A board camera looks out through a hole in a thick metal plate. This part closes the ring-shaped gap round the lens. Distances run forward from the front face of the lens holder.
- Lens barrel: 14 dia, tip at 15; it is turned to focus.
- Lens holder: 17 dia.
- Plate: 22 dia hole, with a shoulder facing back at 1.8 and a 0.5 lead-in there; behind the shoulder the room is 26 dia. The plate's front is rounded: it is at 16 in the middle, and at 12.7 at the hole's top and bottom edges.
- Seal against dust and damp on both the lens and the hole.
- It must stay put without any fixing of its own, and not shade or reflect into the picture.
- One per camera, 100 a year.

Two O-rings of 1.5 mm cord do the sealing, one on the lens and one in the plate's hole. Each groove leaves 1.15 mm, a squeeze of about 23 percent. They sit at different heights, the inner at 2.5 and the outer at 6.5 from the back, so at least 2.7 mm of wall remains beside each groove.

A flange, 24 dia and 1.7 thick, lies between the plate's shoulder and the lens holder with 0.1 of play. Fitting the camera therefore traps the collar, and no screw or glue is needed.

The bore is 14.3, so the lens still turns for focusing. The collar is 11.2 long and ends behind the lens tip, out of the picture; its mouth opens as a funnel to 20 mm. Black acetal is dark, doesn't corrode and turns cleanly, with funnel, flange and both grooves cut in one chucking.

The model, in build123d:

```python
"""Lens collar, drawn forward from its back, which lies 0.1 in front of the lens holder's face.

COLLAR_AT, COLLAR_SEAT and COLLAR_TOP run from the plate's back, 4.7 behind that face.
"""

from build123d import *

BREAK = 0.3  # chamfer on the front outer edge
O_GROOVE_W = 2
O_GROOVE_DEEP = 1.15
LENS_HOLE_D = 22
LENS_D = 14
COLLAR_TOP = 16
COLLAR_AT = 4.8
COLLAR_SEAT = 6.5
COLLAR_FLANGE_D = 24
COLLAR_PLAY = 0.15
LENS_RING_AT, COLLAR_RING_AT = 2.5, 6.5  # the middles of the collar's two O-rings


def half_section(points):
    """The sketch of a turned piece, from (radius, z) points."""
    with BuildSketch(Plane.XZ) as sketch:
        with BuildLine():
            Polyline(*points, close=True)
        make_face()
    return sketch.sketch


COLLAR_L, LENS_COLLAR_R = COLLAR_TOP - COLLAR_AT, (LENS_HOLE_D - COLLAR_PLAY) / 2
LENS_COLLAR_OUTSIDE = [
    (COLLAR_FLANGE_D / 2, 0), (COLLAR_FLANGE_D / 2, COLLAR_SEAT - COLLAR_AT), (LENS_COLLAR_R, COLLAR_SEAT - COLLAR_AT),
    (LENS_COLLAR_R, COLLAR_L - BREAK), (LENS_COLLAR_R - BREAK, COLLAR_L),
]
LENS_COLLAR_INSIDE = [(LENS_HOLE_D / 2 - 1, COLLAR_L), (LENS_D / 2 + COLLAR_PLAY, COLLAR_L - 2), (LENS_D / 2 + COLLAR_PLAY, 0)]
LENS_GROOVE_D, COLLAR_GROOVE_D = LENS_D + 2 * O_GROOVE_DEEP, LENS_HOLE_D - 2 * O_GROOVE_DEEP

with BuildPart() as collar:
    revolve(half_section(LENS_COLLAR_OUTSIDE + LENS_COLLAR_INSIDE), Axis.Z)
    with Locations((0, 0, LENS_RING_AT)):
        Cylinder(LENS_GROOVE_D / 2, O_GROOVE_W, mode=Mode.SUBTRACT)
    with BuildSketch(Plane.XY.offset(COLLAR_RING_AT)):
        Circle(COLLAR_FLANGE_D / 2)
        Circle(COLLAR_GROOVE_D / 2, mode=Mode.SUBTRACT)
    extrude(amount=O_GROOVE_W / 2, both=True, mode=Mode.SUBTRACT)

result = collar.part
```
